Needed: 200 a year, two for each farm cart, as the long walls of its welded chassis. One design must serve both sides, turned half round.

Datum: the middle of the lower edge, outer face. Sizes are x, then height.
- Tub: 704 mm long. The load tray lies at 375.
- Floor: 3 mm, tabs 30 wide at x = -230, 0, 230.
- Wheel brackets: 5 mm, at ±290.5, tabs 30 high at 49 and 149.
- End sheets: 2 mm, tabs 20 wide at ±270, top face at 294.
- Electronics box: 320 long, 326 over its lid, which also lies between the wall's tall ends; wider than the tub, resting at 209. M6 screws at ±125 and 8 mm nuts below it at ±95, all 18 inward.
- Grommets: 40 mm hole at ±210, 288; 20 mm at ±270, 229.
- Switch: 28.7 x 22 cut-out after painting, at -322, 274. Two spare holes for M4, 56 apart, one above it and one below.
- Lead clamp: M6 at ±319, 109.
- Load: 560 N down at each x = ±320; axles at ±240.

The box is wider than the tub, so the wall must drop to 209 mm in the middle and still reach the tray at both ends. I cut that outline in one 3 mm S235 sheet, 704 x 375 mm, which avoids joints between a low rail and two posts.

At the waist the sheet folds inward to a ledge that reaches 32 mm in and carries the box. Round-ended slots 4 mm wide free the fold from the tall ends. The ledge has holes for pressed M6 nuts and larger ones that clear the nuts under the box.

The tray load bends the waist with 560 N x 80 mm = 45 N·m, only about 2 MPa.

Slots and notches have 0.5 mm of play in length, so the tabs set the weldment's shape. The switch opening is cut 0.2 mm over size for the powder coat. As both walls are alike, the second opening gets a blanking plug.

CAD program (build123d, mm):

```python
"""Tub side."""

from functools import cache
from build123d import *

AXLE_X = 240
AXLE_Z = 183
WORM_PD = 13.5
WHEEL_PD = 47.2
WORM_X = (WORM_PD + WHEEL_PD) / 2
CASE_FRONT = 43
CASE_COVER_T = 5
POWER_LEAD_Z = 261
MOTOR_X = AXLE_X - WORM_X
TUB_X, TUB_Y, TUB_T = 352, 135, 3
TUB_BOTTOM, TUB_WAIST, TRAY_Z, TOWER_X = 156, 365, 531, 164
LEDGE_W, RELIEF = 32, 4
TAB_L, TAB_PLAY, FLOOR_TABS = 30, 0.5, (-230, 0, 230)
SIDE_HOLE = (319, 265, 7)
LIGHT_LEAD = (270, 385)
GROMMET_HOLE = 20
MOTOR_GROMMET_HOLE = 40
SWITCH_AT = (-322, 430)
SWITCH_CUT = (28.7, 22)
SWITCH_HOLES = 56
SWITCH_COAT = 0.2
UPRIGHT_X = AXLE_X + CASE_FRONT + CASE_COVER_T
UPRIGHT_T = 5
UPRIGHT_TABS = (205, 305)
PANEL_TOP = 450
SHELF_TAB_X = 270
SHELF_TAB_L = 20
BOX_SCREW = (125, 117)
PILLAR = (95, 117)
CLEAR = {3: 3.4, 4: 4.5, 5: 5.5, 6: 6.6, 8: 9}  # ISO 273
CLINCH = {3: (4.2, 6.3, 1.5), 4: (5.4, 7.9, 2), 5: (6.4, 8.7, 2), 6: (8.7, 11, 4)}  # hole, body, height
SIDE_GROMMETS = {MOTOR_GROMMET_HOLE: (MOTOR_X, AXLE_Z + POWER_LEAD_Z), GROMMET_HOLE: LIGHT_LEAD}
CUT = Mode.SUBTRACT
Y = Vector(0, 1, 0)
Z = Vector(0, 0, 1)
SIDES = (-1, 1)


def disc(d, z0, z1, mode=Mode.ADD):
    """A cylinder about z."""
    with Locations((0, 0, (z0 + z1) / 2)):
        Cylinder(d / 2, abs(z1 - z0), mode=mode)


def block(x, y, z, mode=Mode.ADD):
    """A box over three spans."""
    with Locations((sum(x) / 2, sum(y) / 2, sum(z) / 2)):
        Box(abs(x[1] - x[0]), abs(y[1] - y[0]), abs(z[1] - z[0]), mode=mode)


def fold(start, end, first, second, t, r):
    """A square bend about the line from start to end; first and second point from there to its two flats."""
    run = Vector(end) - Vector(start)
    with BuildSketch(Plane(start, first, first.cross(second))) as section:
        Circle(r + t)
        Circle(r, mode=CUT)
        Rectangle(r + t, r + t, align=Align.MIN, mode=Mode.INTERSECT)
    extrude(section.sketch, run.length, run.normalized())


def span(half):
    return -half, half


@cache
def make_tub_side():
    """Origin: the middle of the outer face's lower edge; y points into the tub."""
    t, high, waist = TUB_T, TRAY_Z - TUB_BOTTOM, TUB_WAIST - TUB_BOTTOM
    ledge = TOWER_X - RELIEF
    with BuildPart() as side:
        with BuildSketch(Plane.XZ):
            Rectangle(2 * TUB_X, high, align=(Align.CENTER, Align.MIN))
            with Locations((0, waist - 2 * t)):
                Rectangle(2 * TOWER_X, high, align=(Align.CENTER, Align.MIN), mode=CUT)
            with Locations(*[(s * (TOWER_X - RELIEF / 2), waist - 2 * t) for s in SIDES]):
                SlotCenterToCenter(RELIEF, RELIEF, rotation=90, mode=CUT)
            with Locations(*[(x, 0) for x in FLOOR_TABS]):
                Rectangle(TAB_L + TAB_PLAY, 2 * t, mode=CUT)
            for s in SIDES:
                with Locations(*[(s * (UPRIGHT_X + UPRIGHT_T / 2), z - TUB_BOTTOM) for z in UPRIGHT_TABS]):
                    Rectangle(UPRIGHT_T + TAB_PLAY, TAB_L + TAB_PLAY, mode=CUT)
                with Locations((s * SHELF_TAB_X, PANEL_TOP - TUB_BOTTOM - t / 2)):
                    Rectangle(SHELF_TAB_L + TAB_PLAY, t, mode=CUT)
                with Locations((s * SIDE_HOLE[0], SIDE_HOLE[1] - TUB_BOTTOM)):
                    Circle(SIDE_HOLE[2] / 2, mode=CUT)
                for d, (x, z) in SIDE_GROMMETS.items():
                    with Locations((s * x, z - TUB_BOTTOM)):
                        Circle(d / 2, mode=CUT)
            with Locations((SWITCH_AT[0], SWITCH_AT[1] - TUB_BOTTOM)):
                Rectangle(*(size + SWITCH_COAT for size in SWITCH_CUT), mode=CUT)
                with GridLocations(0, SWITCH_HOLES, 1, 2):
                    Circle(CLEAR[4] / 2, mode=CUT)
        extrude(amount=-t)
        fold((-ledge, 2 * t, waist - 2 * t), (ledge, 2 * t, waist - 2 * t), -Y, Z, t, t)
        block(span(ledge), (2 * t, LEDGE_W), (waist - t, waist))
        with Locations(*[(s * BOX_SCREW[0], TUB_Y - BOX_SCREW[1], 0) for s in SIDES]):
            disc(CLINCH[6][0], waist - t, waist, CUT)
        with Locations(*[(s * PILLAR[0], TUB_Y - PILLAR[1], 0) for s in SIDES]):
            disc(CLINCH[4][1] + 3, waist - t, waist, CUT)  # clears the nuts under the box
    return side.part


result = make_tub_side()
```
